A screen between greased gears and the soft treads of two rollers beside them.

- Datum: the floor, midway between the two rollers. Heights are from the floor.
- The gears' faces and the treads' faces are 5 mm apart; the screen stands in that gap.
- Two turning hubs, 97 mm in diameter, pass through at 78 mm either side of the middle, 67.5 mm high.
- A fixed cross bar, 40 mm wide, passes over the middle with its underside at 115 mm.
- Frame end walls are 376 mm apart. Nothing may stand above 135 mm.
- It stands on a 2 mm steel cover whose top is at 10 mm out to 95 mm from the middle, rises to 20 mm at 135 mm, then runs level.
- Cover and screen go in together from below, with the hubs already in place.
- No load beyond handling. Grease, dust, coolant.
- Yearly need: 400.

A 5 mm gap between moving faces leaves room for a flat sheet and little else. At 2 mm thick the guard has 1.5 mm free on each side, and the same 1.5 mm is kept round the hubs, under the cross bar and at both end walls.

The hubs are in place before the guard arrives from below, so closed holes are impossible. Each hub gets a 100 mm wide slot, open at the top and round at the bottom. Between the slots a 56 mm wide post remains, cut off at 113.5 mm to pass under the bar. The thinnest place is the 7.5 mm strip below each hub. It needs no strength of its own once the lower edge is welded to the cover, whose profile that edge follows.

The outline is laser cut from S355 sheet, which welds to the steel cover. The sheet is too thin and long to tumble safely, so its edges are brushed. It is powder coated together with the cover.

The part in build123d (millimetres):

```python
"""Gear guard. Stands on the gear cover, between the gears and the treads.

Drawn lying flat: x runs along the cover from midway between the rollers, y is the height above the floor, z the thickness.
"""

from build123d import *

FRAME_L = 400
FRAME_BOTTOM = 20
FRAME_TOP = 135
FRAME_T = 12
BRIDGE_T = 20
INNER_L = FRAME_L - 2 * FRAME_T
KEEL_Z, KEEL_HALF, KEEL_RAMP = 10, 95, 40  # the cover, and the guard's lower edge with it, dips under the roller gears
COVER_T = 2
GUARD_PLAY = 1.5
ROLLER_D = 135
ROLLER_Y = 78
AXLE_Z = ROLLER_D / 2
HUB_STEP_D = 97


def keel_plate(length):
    """Outline of a plate whose lower edge dips under the roller gears."""
    half = [(KEEL_HALF, KEEL_Z), (KEEL_HALF + KEEL_RAMP, FRAME_BOTTOM), (length / 2, FRAME_BOTTOM), (length / 2, FRAME_TOP)]
    with BuildSketch() as outline:
        Polygon(*half, *[(-y, z) for y, z in reversed(half)], align=None)
    return outline.sketch


AXLE_SPOTS = [(-ROLLER_Y, AXLE_Z), (ROLLER_Y, AXLE_Z)]

with BuildPart() as guard:
    with BuildSketch():
        add(keel_plate(INNER_L - 2 * GUARD_PLAY))
        with Locations(*[(y, FRAME_TOP) for y, z in AXLE_SPOTS]):
            SlotCenterToCenter(2 * (FRAME_TOP - AXLE_Z), HUB_STEP_D + 2 * GUARD_PLAY, rotation=90, mode=Mode.SUBTRACT)
        with Locations((0, FRAME_TOP - BRIDGE_T - GUARD_PLAY)):
            Rectangle(2 * ROLLER_Y, FRAME_TOP, align=(Align.CENTER, Align.MIN), mode=Mode.SUBTRACT)
    extrude(amount=COVER_T)

result = guard.part
```
